We need the nose of the engine bonnet on a small tracked crane. The radiator of a 7.3 kW diesel blows forward at it, and the hot air must get out through this part: at least 800 cm2 of free opening.

Datum: the floor under the slewing axis, x forward, z up. The radiator's face is at x = 1,240. The two side panels stand with their inner faces at y = ±185. Their front edges are cut for a nose whose outer face runs through these points (x, z): (1280, 340), (1280, 450), (1430, 480), (1430, 670), (1545, 670), (1545, 827). The lid's underside is at z = 833.

It works outdoors on building sites, in rain and dust, and gets knocked. 150 a year.

The side panels set the profile, so what I choose is the sheet, the openings and the ribs behind them. One strip of DC01, 1.9 mm thick and 370 mm wide, is laser cut flat and folded five faces long with an inner radius of 2.5. That leaves no seams across the nose, and the folds stiffen the sheet against knocks, but not the bars between the slots.

The air leaves through slots 320 mm long and 11 wide, at a pitch of 17, which leaves bars of 6 mm. One face alone has no room for 800 cm2, so all four faces above the lowest have a grille, with 6, 9, 4 and 7 slots. Each slot opens 35 cm2, and 26 of them make about 909 cm2.

The slots keep more than 20 mm from each fold, so that folding does not pull them open, and end 25 mm from the side edges, where the panels are welded on. The top edge stops 6 mm under the lid.

On their own, the bars would be too weak for a building site. Each is 320 mm long and 6 x 1.9 mm in section, and with a yield of 200 MPa it bends for good under 8 x 200 x 3.61 / 320 = 18 N at its middle, the push of a thumb. So seven upright ribs of 3 mm steel stand behind the grilles, 40 mm apart and 25 mm deep, cut to the inside of the profile and welded to the plain sheet beside the folds. A bar only rests on the ribs, and so takes at least 4 x 200 x 3.61 / 40 = 72 N between two of them; whatever is wider than 40 mm strikes a rib as well. The ribs cover 60 cm2 of the slots, which leaves about 849 cm2 open.

The model, in CadQuery:

```python
"""Bonnet front."""

import math
import cadquery as cq

T2 = 1.9
FRAME_Y = 185
BONNET_FRONT = [(1280, 340), (1280, 450), (1430, 480), (1430, 670), (1545, 670), (1545, 827)]
SLOT_W = 11
SLOT_PITCH = 17
GRILLE_Y = 160
GRILLE_EDGE = 20
RIB_T = 3
RIB_Y = range(-120, 121, 40)
# A rib's corners (x, z): 25 deep behind the sheet. Its front edge is drawn within the sheet, so that the two join
RIB = [(1288, 453.1), (1428.5, 481.2), (1428.5, 671.5, 4), (1543.5, 671.5), (1543.5, 822), (1518, 822), (1518, 697), (1403, 697), (1403, 502), (1288, 479)]


def bearing(a, b):
    return math.degrees(math.atan2(b[1] - a[1], b[0] - a[0]))


Y = (0, 1, 0)


def outline(corners):
    """A polygon; a third number rounds that corner."""
    sketch = cq.Sketch().polygon([c[:2] for c in corners + corners[:1]])
    for corner in corners:
        if len(corner) > 2:
            nearest = cq.selectors.NearestToPointSelector((*corner[:2], 0))
            sketch = sketch.reset().vertices(nearest).fillet(corner[2])
    return sketch.reset()


def folded(path, t, r):
    """The section of a folded sheet: path is one face, and the metal lies to its left."""
    ways = [math.radians(bearing(a, b)) for a, b in zip(path, path[1:])]
    near, far = [], []
    for point, before, after in zip(path, ways[:1] + ways, ways + ways[-1:]):
        turn = (after - before + math.pi) % math.tau - math.pi
        reach, way = t / math.cos(turn / 2), before + turn / 2 + math.pi / 2
        # the ends of the path have no bend
        radii = ((r + t,), (r,)) if turn > 1e-6 else ((r,), (r + t,)) if turn < -1e-6 else ((), ())
        near.append((*point, *radii[0]))
        far.append((point[0] + reach * math.cos(way), point[1] + reach * math.sin(way), *radii[1]))
    return outline(near + far[::-1])


part = (
    cq.Workplane("XZ", origin=(0, FRAME_Y, 0))
    .placeSketch(folded(BONNET_FRONT, T2, 2.5))
    .extrude(2 * FRAME_Y)
)

for y in RIB_Y:  # the grilles' bars rest on them
    rib = cq.Workplane("XZ", origin=(0, y + RIB_T / 2, 0)).placeSketch(outline(RIB)).extrude(RIB_T)
    part = part.union(rib)

slot = cq.Sketch().rect(2 * GRILLE_Y, SLOT_W).vertices().fillet(SLOT_W / 2 - 0.1).reset()
for (x0, z0), (x1, z1) in zip(BONNET_FRONT[1:], BONNET_FRONT[2:]):  # a grille in each face above the lowest
    face = cq.Plane(((x0 + x1) / 2, 0, (z0 + z1) / 2), Y, (z1 - z0, 0, x0 - x1))
    rows = int((math.hypot(x1 - x0, z1 - z0) - 2 * GRILLE_EDGE - SLOT_W) / SLOT_PITCH) + 1
    slots = [slot.moved(cq.Location((0, (k - (rows - 1) / 2) * SLOT_PITCH, 0))) for k in range(rows)]
    part = part.cut(cq.Workplane(face).placeSketch(*slots).extrude(-T2))  # through the sheet, but not into the ribs

result = part
```
